This housing keeps rain and splashes off the battery and electronics of a small boat, and stands on its deck; 5 a year, with x to port, y aft and z up from the middle of its footprint. The deck has M5 inserts at x ±19.65 and ±58.95, y ±38.5, and spare 5.3 mm holes at x ±58.95, y 0. Inside go a battery pack 68 x 19 x 37 mm that pupils pull out by a 10 mm ribbon round its middle, and a board 96 x 33 mm with M3 holes 88 x 25 mm apart; a snap-in switch needs a 19.2 x 13 mm cut-out in the starboard wall, a grommet a 17 mm hole in the rear wall, both in walls 2 mm thick, and a lid, which must fit one way round only, brings a lip 7 mm deep, 0.2 mm clear of the walls all round and notched 3.4 mm square at its forward starboard corner, with 0.9 mm snap beads 24 mm long, their backs sloping at 45°, 4.5 mm below the rim on the long sides.

The contents set the size. Pack and board lie one behind the other, which takes 101 x 58 mm inside and 105 x 62 mm outside, 43 mm high. A 138 x 100 mm flange carries the screws outside the walls, so no fixing hole opens into the dry room.

The pack stands in a pocket 14 mm high with 0.6 mm of play, low enough to lift it out by its ribbon, which has a shallow groove in the floor. Four posts, 6 mm high and bored for M3 inserts, hold the board clear of any damp.

Grooves for the lid's beads lie 0.2 mm lower than the beads, so their sloping backs bear and pull the lid down. A 3 mm post in one corner stops the lid from going on the wrong way round.

It is printed in PLA, standing on its flange. Only the tops of the two wall openings need support.

The model, in OpenSCAD:

```openscad
// Box.

$fn = 96;
eps = 0.01;

SIDES = [1, -1];  // port, starboard
M5_CLEAR = 5.5;
M3_INSERT = 4;
PUSH_FIT = 0.2;
BOX_W = 105;
BOX_L = 62;
BOX_H = 43;
BOX_WALL = 2;
FLANGE_W = 138;
FLANGE_L = 100;
FLANGE_T = 2;
FLANGE_PITCH_X = 39.3;
FLANGE_PITCH_Y = 77;
BOX_SCREWS = [for (j = [-0.5, 0.5], i = [-1.5, -0.5, 0.5, 1.5]) [i * FLANGE_PITCH_X, j * FLANGE_PITCH_Y]];
BEAD = 0.9;
BEAD_L = 24;
BEAD_DROP = 4.5;
BEAD_BACK = 45;
BEAD_SEAT = PUSH_FIT / tan(BEAD_BACK);  // the box's grooves lie this much lower, so the beads' backs bear on them and hold the lid down
KEY = 3;  // a post in one corner lets the lid on one way round only
PACK = [68, 19];
PACK_X = 13;
PACK_Y = -17.3;
POCKET_PLAY = 0.6;
POCKET_WALL = 1.6;
POCKET_H = 14;
RIBBON_W = 10;
RIBBON_GROOVE = 0.4;
BOARD_Y = 11.7;
POST_H = 6;
BOARD_HOLES = [for (i = [-1, 1], j = [-1, 1]) [i * 44, j * 12.5]];
SWITCH_Y = -18;
SWITCH_Z = 24;
SWITCH_CUT = [13, 19.2];  // snap-in rocker KCD1
GROMMET_X = 8;
GROMMET_Z = 25;
GROMMET_D = 17;  // the hole passes the largest plug, which is 15.5 across its corners

inner_w = BOX_W - 2 * BOX_WALL;
inner_l = BOX_L - 2 * BOX_WALL;

// A box centred in x and y, standing on z = 0.
module block(size) {
    translate([-size[0] / 2, -size[1] / 2, 0]) cube(size);
}

// Two ridges along the long walls, base from the box's middle, below its rim at z = 0.
module snap_beads(base, length) {
    top = -BEAD_DROP + BEAD / tan(BEAD_BACK);
    bottom = -BEAD_DROP - 2 * BEAD;
    for (s = SIDES)
        rotate([90, 0, 90])
            linear_extrude(length, center = true)
                polygon([
                    [s * (base - eps), top],
                    [s * base, top],
                    [s * (base + BEAD), -BEAD_DROP],
                    [s * base, bottom],
                    [s * (base - eps), bottom]
                ]);
}

module flange() {
    linear_extrude(FLANGE_T)
        difference() {
            square([FLANGE_W, FLANGE_L], center = true);
            for (p = concat(BOX_SCREWS, [for (s = SIDES) [s * 1.5 * FLANGE_PITCH_X, 0]]))
                translate(p) circle(d = M5_CLEAR);
        }
}

// pocket for the pack, its long side run into the box's wall
module pocket() {
    outer = [for (size = PACK) size + 2 * (POCKET_PLAY + POCKET_WALL)];
    inner = [for (size = PACK) size + 2 * POCKET_PLAY];
    translate([PACK_X, PACK_Y, FLANGE_T - eps])
        linear_extrude(POCKET_H + eps)
            difference() {
                translate([0, -eps / 2]) square(outer + [0, eps], center = true);
                square(inner, center = true);
            }
}

difference() {
    union() {
        difference() {
            union() {
                flange();
                block([BOX_W, BOX_L, BOX_H]);
            }
            translate([0, 0, FLANGE_T]) block([inner_w, inner_l, BOX_H]);
        }
        pocket();
        translate([-inner_w / 2 - eps, -inner_l / 2 - eps, FLANGE_T - eps])
            cube([KEY + eps, KEY + eps, BOX_H - FLANGE_T + eps]);
        // posts for the board
        for (p = BOARD_HOLES)
            translate([p[0], BOARD_Y + p[1], FLANGE_T - eps])
                cylinder(r = M3_INSERT, h = POST_H + eps);
    }

    // groove for the pull ribbon
    translate([PACK_X, PACK_Y, FLANGE_T - RIBBON_GROOVE])
        block([RIBBON_W + 2, PACK[1], RIBBON_GROOVE + eps]);

    // holes in the posts
    for (p = BOARD_HOLES)
        translate([p[0], BOARD_Y + p[1], FLANGE_T])
            cylinder(d = M3_INSERT, h = POST_H + eps);

    // switch
    translate([-BOX_W / 2 - eps, SWITCH_Y - SWITCH_CUT[0] / 2, SWITCH_Z - SWITCH_CUT[1] / 2])
        cube([BOX_WALL + 2 * eps, SWITCH_CUT[0], SWITCH_CUT[1]]);

    // grommet
    translate([GROMMET_X, BOX_L / 2 + eps, GROMMET_Z])
        rotate([90, 0, 0])
            cylinder(d = GROMMET_D, h = BOX_WALL + 2 * eps);

    // grooves for the lid's beads
    translate([0, 0, BOX_H - BEAD_SEAT])
        snap_beads(inner_l / 2, BEAD_L + 2);
}
```
